The door of an instrument's side bay has a front and an outer side of 1.5 mm steel sheet, and lacks its upper surface. That surface continues the cabinet's stepped top. Datum: x outward from the cabinet's wall, y from the front, z from the bench; mm.
- Outer line: from y=0, z=195 up a 31° slope to y=112, upright from there, then round a 25 mm radius to a flat top at z=361.
- Front and side sheets end 1.5 mm inside that line. They meet in an upright corner of 25 mm outside radius.
- Width: from x=79, flush with the side, to 1.2 mm short of the cabinet.
- The door turns on an upright pin at x=76.9, y=364. The bay's fixed rear wall reaches z=358.5 below.
- An M16 latch stands square to the slope at x=36, 57 mm up it from the front.
- Visible, handled daily, indoors.
- Build rate: 40 a year.

The whole top line can be bent from one strip, so no seam crosses the visible surface. I use 1.5 mm DC01: it fills the step left above the door's other sheets, and welds to them without a change of thickness. The seams are ground flush before powder coating.

The strip is 77.8 mm wide. It is bent by 59° at the foot of the upright, with a 1.5 mm inside radius, and rolled to 25 mm outside at the top.

At the front, the slope cuts the door's round corner in an ellipse of 25 by 29.2 mm (25 / cos 31°). One 27 mm arc comes close enough to it for the seam.

The flat top ends above the hinge pin, at y=364. No point of its inner edge then lies behind the pin, so the edge only moves away from the cabinet as the door opens. Its underside clears the bay's rear wall by 1 mm. The latch gets a 16.3 mm hole.

CAD program (build123d, mm):

```python
"""Door roof. Origin as in the brief, but x runs toward the cabinet, so the door lies at negative x."""

from math import cos, radians, sin, tan
from build123d import *

X, Y, Z = Vector(1, 0, 0), Vector(0, 1, 0), Vector(0, 0, 1)
CUT = Mode.SUBTRACT
SHEET, BEND = 1.5, 1.5
BAY = 79
FRONT_TOP = 195
TOP = 361
SLOPE, TIER_Y, CORNER = 31, 112, 25
DECK_CORNER = 27  # the upright corner as it lies in the sloping deck
DECK = Plane((0, 0, FRONT_TOP), X, (0, -sin(radians(SLOPE)), cos(radians(SLOPE))))
PANEL_THREAD = 16
LATCH_AT = (-36, 57)
DOOR_GAP = 1.2
TRAY_REAR = 368.5
LEAF = 1.2
KNUCKLE = 6
HINGE_FOOT = 21
HINGE = Vector(-BAY + SHEET + LEAF / 2, TRAY_REAR - SHEET - KNUCKLE / 2, HINGE_FOOT)


def on(point, way, across=None):
    """A place whose z points along way."""
    across = across or (Y if abs(way.X) > 0.9 else X)
    return Plane(point, across - way * across.dot(way), way).location


def on_deck(at, high=0):
    return DECK.location * Pos(*at, high)


def outline(*points):
    """A polygon; a third number rounds that corner."""
    with BuildSketch() as sketch:
        Polygon(*[p[:2] for p in points], align=None)
        for u, v, radius in (p for p in points if len(p) == 3):
            fillet(sketch.vertices().sort_by_distance((u, v, 0))[0], radius)
    return sketch.sketch


def oblong(wide, high, radius=0, centre=(0, 0)):
    with BuildSketch() as sketch:
        with Locations(centre):
            RectangleRounded(wide, high, radius) if radius else Rectangle(wide, high)
    return sketch.sketch


def pad(sketch, start, end, plane=Plane.XY, mode=Mode.ADD):
    """Extrudes a sketch between two heights over a plane."""
    extrude(plane.offset(start) * sketch, end - start, dir=plane.z_dir, mode=mode)


def rod(points, way, d, length, mode=Mode.ADD):
    with Locations(*[on(p, way) for p in points]):
        Cylinder(d / 2, length, align=(Align.CENTER, Align.CENTER, Align.MIN), mode=mode)


def drill(points, way, d, depth=SHEET):
    rod(points, way, d, depth, CUT)


def fold(start, end, out, up, leg, angle=90, radius=BEND, mitre=(0, 0), corner=2, thick=SHEET):
    """Bends the edge start-end of a panel that runs toward out, round toward up, and adds a flat leg.
    The edge lies on the outside of the bend; mitre shortens the leg's far edge at each end."""
    start, along = Vector(start), Vector(end) - Vector(start)
    axis = Axis(start + up * (radius + thick), out.cross(up))
    edge_face = Plane(start, along, along.cross(up))
    revolve(edge_face * oblong(along.length, thick, centre=(along.length / 2, thick / 2)), axis, angle)
    if leg:
        c, s = cos(radians(angle)), sin(radians(angle))
        onward, inward = out * c + up * s, up * c - out * s
        face = Plane(axis.position - inward * (radius + thick / 2), along, along.cross(onward))
        rounding = (corner,) if corner else ()
        flat = outline((0, 0), (along.length, 0), (along.length - mitre[1], leg, *rounding), (mitre[0], leg, *rounding))
        pad(flat, -thick / 2, thick / 2, face)


def slope_to(upstand_y):
    return upstand_y / cos(radians(SLOPE)) - BEND * tan(radians(90 - SLOPE) / 2)


def deck_with_upstand(edge_x, side_x, upstand_y, span, top, corner):
    """The sloping sheet, bent upright at its rear between the two x of span."""
    long = slope_to(upstand_y)
    pad(outline((edge_x, 0), (side_x, 0, DECK_CORNER), (side_x, long), (edge_x, long)), -SHEET, 0, DECK)
    leg = top - on_deck((0, long), BEND).position.Z
    fold(*[on_deck((x, long), -SHEET).position for x in span], DECK.y_dir, DECK.z_dir, leg, 90 - SLOPE, corner=corner)


shoulder = TOP - CORNER
with BuildPart() as roof:
    deck_with_upstand(-DOOR_GAP, -BAY, TIER_Y, (-BAY, -DOOR_GAP), shoulder, 0)
    fold((-BAY, TIER_Y, shoulder), (-DOOR_GAP, TIER_Y, shoulder), Z, Y, HINGE.Y - TIER_Y - CORNER, radius=CORNER - SHEET)
    drill([on_deck(LATCH_AT).position], -DECK.z_dir, PANEL_THREAD + 0.3)

result = roof.part
```
